This housing closes a servo's gear train and carries the servo on a panel. Datum: panel face, midway between its fixings; x lengthwise, z up, mm.

- Fixings: 2 mm holes, pitch 27.6. Room: 35 long, 13 high.
- Lower housing: 23 x 11.5, joint at z 0. Four 1 mm tapping screws at x ±10.5, y ±4.75 reach z 3 at the +x end and z 2.7 at the other. A lip, 0.6 high, locates this part: from the −x end to x −4.2 it runs 0.96 inside the outline and passes the screws at radius 1.66; at the +x end it is an arc of outer radius 5.09 about the output gear's axis.
- Output gear, x 5.9: radius 4.9, top z 7.2. Its 4 mm journal rises through the roof; a groove round it, radius 2.93, is open down to z 5.25.
- The gear's lug, 30° wide, radius 3 to 4.9, top z 8, points to +x at neutral. Stop it between 90° and 110° each way, at 0.196 N m.
- Gear pin: diameter 1, x −0.1, top z 9, 32 N sideways. Its gear's pinion, radius 2, ends at z 7.45.
- Other wheels: radius 5 about both axes, below z 3.5.
- Journal load: 49 N at z 5.45, 20 N at z 11.5.

Yearly need: 500,000.

Only the output gear and the pin's last pinion stand high, so a two-lobed tower covers them and the rest of the roof stays at z 4.9. The part is PA6, injection moulded in a straight-pull tool. One core forms both bearing holes, which fixes their spacing. The tower wall is about 0.56 mm, thin enough to favour easy-flowing nylon.

- The output bearing hangs into the gear's groove, to z 5.3. It is 4.1 in bore and bears over 3.8, so mean pressure is up to 69 / (4 × 3.8) = 4.5 MPa.
- The pin ends above the tower roof at z 8.8. A small outside boss covers its 1.02 socket.
- Two ribs under the roof start at ±114°. With half the lug's width, 15°, they stop it at ±99°.
- Tabs are 1.5 thick and span 31.8.
- The screws cut their thread in 0.8 pilot holes, 3.6 deep.

The model, in CadQuery:

```python
"""Top case. Its origin is the brief's datum; the Z_ constants count from the servo's bottom, Z_DECK below it."""

import math
import cadquery as cq

LENGTH = 23
WIDTH = 11.5
WALL = 0.9
ROOF_T = 0.7
DRAFT = 0.5
INSIDE_R = 0.25
ROOM_R = 0.4
Z_DECK = 15
Z_SHOULDER = 19.9
Z_TOWER = 23.8
TOP_CORNER_R, SHOULDER_EDGE_R, TOWER_EDGE_R, EDGE_R = 0.7, 0.45, 0.3, 0.15
TAB_SPAN, TAB_T, TAB_R, TAB_ROOT_R, TAB_HOLE, TAB_PITCH = 31.8, 1.5, 2, 0.3, 2, 27.6
PIP_X, PIP_Y, PIP_D, PIP_H = -14.6, 2, 0.8, 0.15
BIG_LOBE_R, SMALL_LOBE_R, LOBE_BLEND_R = 5.7, 3.15, 2
COLLAR_D, COLLAR_TOP_D, COLLAR_H = 6.1, 4.8, 0.6
PIN_BOSS_D, PIN_BOSS_H = 2, 1
LABEL_T = 0.1
LABEL_RECESS = (6.4, 9.7)
LABEL_RECESS_R = 0.3
LABEL_RECESS_X = -7.5
LEAD_IN = 0.3
CLEAR = 0.2
SCREW_X = 10.5
SCREW_Y = 4.75
POST_R = 1.6
PILOT_HOLE = 0.8
PILOT_DEPTH = 3.6
STAGES = [(0.2, 9, 48, 0.6), (0.3, 8, 32, 0.8), (0.3, 9, 31, 1.6), (0.4, 8, 22, 3.5)]
CENTRES = [m * (pinion + wheel) / 2 for m, pinion, wheel, _ in STAGES]
X_OUTPUT = 5.9
X_PIN = X_OUTPUT - CENTRES[3]
Z_WHEELS = [14.9, 15.8, 16.9, 18.7]  # underside of each stage's wheel
JOURNAL_PLAY = 0.1
END_PLAY = 0.05
BORE_LEAD_ANGLE = 25
WHEEL_ROOM_R = 5.15  # about either axle
PIN_L = 12
Z_PIN = 12
PIN_SOCKET_D = 1.02
PIN_SEAT_D = 2.8
Z_PIN_THRUST, Z_OUTPUT_THRUST = 22.5, 20.3  # undersides of the two bearing bosses in the tower
JOURNAL_D = 4
BEARING_D = JOURNAL_D + JOURNAL_PLAY
BEARING_BOSS_D = 5.6
TRAVEL = 90
OVERTRAVEL = 9
LUG_ANGLE = 30
STOP_ANGLE = 30
SLOPE = math.tan(math.radians(DRAFT))
SCREWS = [(sx * SCREW_X, sy * SCREW_Y) for sx in (-1, 1) for sy in (-1, 1)]


def polar(radius, angle):
    return cq.Vector(radius * math.cos(math.radians(angle)), radius * math.sin(math.radians(angle)))


def cone(bottom_r, top_r, height, position):
    """An upright cone standing on the given point."""
    return cq.Solid.makeCone(bottom_r, top_r, height, cq.Vector(*position))


def rounded_rect(length, width, radius):
    return cq.Sketch().rect(length, width).vertices().fillet(radius)


def drafted(outline, start, end, edge_r):
    """A flat outline drawn from height start up to height end, narrowing by the draft; edge_r rounds the far end.

    outline gives the wire for an inset."""
    lower = outline(0).translate(cq.Vector(0, 0, start))
    upper = outline((end - start) * SLOPE).translate(cq.Vector(0, 0, end))
    return cq.Workplane(obj=cq.Solid.makeLoft([lower, upper], True)).edges(">Z").fillet(edge_r)


def sector(plane, radii, start, sweep, height):
    """A piece of a ring about the workplane's origin."""
    inner, outer = radii
    angles = (start, start + sweep / 2, start + sweep)
    first, middle, last = [polar(inner, a) for a in angles]
    far_first, far_middle, far_last = [polar(outer, a) for a in angles]
    return (
        plane.moveTo(first.x, first.y)
        .threePointArc(middle, last)
        .lineTo(far_last.x, far_last.y)
        .threePointArc(far_middle, far_first)
        .close()
        .extrude(height)
    )


def lead_in(diameter, position, angle=45):
    """The cutter that chamfers the mouth of a bore running upward from the given point."""
    flare = LEAD_IN * math.tan(math.radians(angle))
    return cone(diameter / 2 + flare, diameter / 2 - flare / 2, 1.5 * LEAD_IN, position)


def room_outline(inset):
    """The inside of the case between its four screw posts."""
    x_wall, y_wall = LENGTH / 2 - WALL - inset, WIDTH / 2 - WALL - inset
    post_r, corner_r = POST_R + inset, ROOM_R - inset
    reach = post_r + corner_r
    post = cq.Vector(SCREW_X, SCREW_Y)
    # Centres of the two corner arcs beside a post
    x_end, y_side = x_wall - corner_r, y_wall - corner_r
    end = cq.Vector(x_end, SCREW_Y - math.sqrt(reach ** 2 - (x_end - SCREW_X) ** 2))
    side = cq.Vector(SCREW_X - math.sqrt(reach ** 2 - (y_side - SCREW_Y) ** 2), y_side)
    on_post = [post + (centre - post).normalized() * post_r for centre in (end, side)]
    corner = [(x_wall, end.y), *[(p.x, p.y) for p in on_post], (side.x, y_wall)]

    room = cq.Workplane("XY").moveTo(x_wall, -end.y)
    for sx, sy in ((1, 1), (-1, 1), (-1, -1), (1, -1)):
        first, *others = [(sx * x, sy * y) for x, y in corner[:: sx * sy]]
        room = room.lineTo(*first)
        for point in others:
            room = room.tangentArcPoint(point, relative=False)
    return room.close().val()


def lobes_outline(big, small, blend):
    """A circle about the output axis and one about the gear pin, blended by an arc on each side."""
    output, pin, span = cq.Vector(X_OUTPUT, 0), cq.Vector(X_PIN, 0), X_OUTPUT - X_PIN
    cosine = (span ** 2 + (small + blend) ** 2 - (big + blend) ** 2) / (2 * span * (small + blend))
    centre = pin + polar(small + blend, math.degrees(math.acos(cosine)))
    to_small, to_big = [(axis - centre).normalized() for axis in (pin, output)]
    on_small, on_big = centre + to_small * blend, centre + to_big * blend
    on_blend = centre + (to_small + to_big).normalized() * blend
    flipped = [cq.Vector(p.x, -p.y) for p in (on_small, on_blend, on_big)]
    return (
        cq.Workplane("XY")
        .moveTo(flipped[2].x, flipped[2].y)
        .threePointArc(output + cq.Vector(big, 0), on_big)
        .threePointArc(on_blend, on_small)
        .threePointArc(pin - cq.Vector(small, 0), flipped[0])
        .threePointArc(flipped[1], flipped[2])
        .close()
        .val()
    )


def drafted_lobes(big, small, blend, start, end, edge_r):
    return drafted(lambda inset: lobes_outline(big - inset, small - inset, blend + inset), start, end, edge_r)


def tab_roots():
    """The blends between the tabs and the end walls, which run out towards the tabs' edges."""
    foot = cq.selectors.BoxSelector(
        (-LENGTH / 2, -WIDTH / 2, TAB_T - 0.01), (LENGTH / 2, WIDTH / 2, TAB_T + 0.01)
    )
    limits = (
        cq.Workplane("XY", origin=(0, 0, TAB_T))
        .rect(TAB_SPAN, WIDTH - 2 * CLEAR)
        .extrude(TAB_T, taper=45)
    )
    return (
        cq.Workplane("XY")
        .placeSketch(rounded_rect(LENGTH, WIDTH, TOP_CORNER_R))
        .extrude(2 * TAB_T, taper=DRAFT)
        .union(cq.Workplane("XY").box(TAB_SPAN, 2 * WIDTH, TAB_T, centered=(True, True, False)))
        .edges(foot)
        .fillet(TAB_ROOT_R)
        .intersect(limits)
    )


def top_case_skin():
    """The top case's outer shape; its origin is the middle of the tabs' underside."""
    shoulder, tower = Z_SHOULDER - Z_DECK, Z_TOWER - Z_DECK
    tabs = (
        cq.Workplane("XY")
        .placeSketch(rounded_rect(TAB_SPAN, WIDTH, TAB_R))
        .extrude(TAB_T, taper=DRAFT)
        .edges(">Z")
        .fillet(EDGE_R)
    )
    for x in (-TAB_PITCH / 2, TAB_PITCH / 2):
        tabs = tabs.cut(cone(TAB_HOLE / 2, TAB_HOLE / 2 + TAB_T * SLOPE, TAB_T, (x, 0, 0)))
    for y in (PIP_Y, -PIP_Y):
        tabs = tabs.union(cone(PIP_D / 2, PIP_D / 2 - PIP_H, PIP_H, (PIP_X, y, TAB_T)))

    lobes = (
        drafted_lobes(BIG_LOBE_R, SMALL_LOBE_R, LOBE_BLEND_R, TAB_T, tower, TOWER_EDGE_R)
        .union(cone(COLLAR_D / 2, COLLAR_TOP_D / 2, COLLAR_H, (X_OUTPUT, 0, tower)))
        .edges(">Z")
        .fillet(2 * EDGE_R)
        .union(cone(PIN_BOSS_D / 2, PIN_BOSS_D / 2 - 2 * PIN_BOSS_H * SLOPE, PIN_BOSS_H, (X_PIN, 0, tower)))
        .edges(">Z")
        .fillet(TOWER_EDGE_R)
    )

    label_recess = (
        cq.Workplane("XY", origin=(LABEL_RECESS_X, 0, shoulder))
        .placeSketch(rounded_rect(*LABEL_RECESS, LABEL_RECESS_R))
        .extrude(-LABEL_T)
    )
    skin = (
        cq.Workplane("XY")
        .placeSketch(rounded_rect(LENGTH, WIDTH, TOP_CORNER_R))
        .extrude(shoulder, taper=DRAFT)
        .edges(">Z")
        .fillet(SHOULDER_EDGE_R)
        .cut(label_recess)
        .union(tabs)
        .union(lobes)
    )
    # The tower blends into the shoulder
    foot = [
        e
        for e in skin.edges().vals()
        if abs(e.Center().z - shoulder) < 0.01
        and e.geomType() != "LINE"
        and e.Length() > 1
        and e.Center().x > X_PIN - SMALL_LOBE_R - EDGE_R
        and abs(e.Center().y) < WIDTH / 2 - TOP_CORNER_R
    ]
    return skin.newObject(foot).fillet(EDGE_R).union(tab_roots())


ceiling, roof, thrust = Z_SHOULDER - ROOF_T - Z_DECK, Z_TOWER - ROOF_T - Z_DECK, Z_OUTPUT_THRUST - Z_DECK
stops, stop_from = Z_WHEELS[3] + STAGES[3][3] + 2 * END_PLAY - Z_DECK, TRAVEL + OVERTRAVEL + LUG_ANGLE / 2

# Gear room; the walls are relieved beside the wheels
case = (
    top_case_skin()
    .cut(drafted(room_outline, 0, ceiling, INSIDE_R))
    .cut(cone(WHEEL_ROOM_R, WHEEL_ROOM_R - ceiling * SLOPE, ceiling, (X_PIN, 0, 0)))
    .cut(drafted_lobes(WHEEL_ROOM_R, SMALL_LOBE_R - WALL, LOBE_BLEND_R + WALL, 0, roof, INSIDE_R))
)

# Bearing bosses and the two stop ribs hang from the roof
for start in (stop_from, -stop_from - STOP_ANGLE):
    rib_plane = cq.Workplane("XY", origin=(X_OUTPUT, 0, stops))
    case = case.union(sector(rib_plane, (JOURNAL_D / 2, WHEEL_ROOM_R + CLEAR), start, STOP_ANGLE, roof - stops))

pin_seat = (X_PIN, 0, Z_PIN_THRUST - Z_DECK)
case = (
    case.union(
        cq.Workplane("XY", origin=pin_seat).circle(PIN_SEAT_D / 2).extrude(Z_TOWER - ROOF_T - Z_PIN_THRUST)
    )
    .cut(
        cq.Workplane("XY", origin=pin_seat)
        .circle(PIN_SOCKET_D / 2)
        .extrude(Z_PIN + PIN_L + 2 * END_PLAY - Z_PIN_THRUST)
    )
    .cut(lead_in(PIN_SOCKET_D, pin_seat, angle=BORE_LEAD_ANGLE))
)

bearing = (X_OUTPUT, 0, thrust)
case = (
    case.union(
        cone(BEARING_BOSS_D / 2, BEARING_BOSS_D / 2 + 2 * SLOPE * (roof - thrust), roof - thrust, bearing)
    )
    .cut(
        cq.Workplane("XY", origin=bearing)
        .circle(BEARING_D / 2)
        .extrude(Z_TOWER + COLLAR_H - Z_OUTPUT_THRUST)
    )
    .cut(lead_in(BEARING_D, bearing))
)

case = case.cut(cq.Workplane("XY").pushPoints(SCREWS).circle(PILOT_HOLE / 2).extrude(PILOT_DEPTH))
for x, y in SCREWS:
    case = case.cut(lead_in(PILOT_HOLE, (x, y, 0), angle=BORE_LEAD_ANGLE))

result = case
```
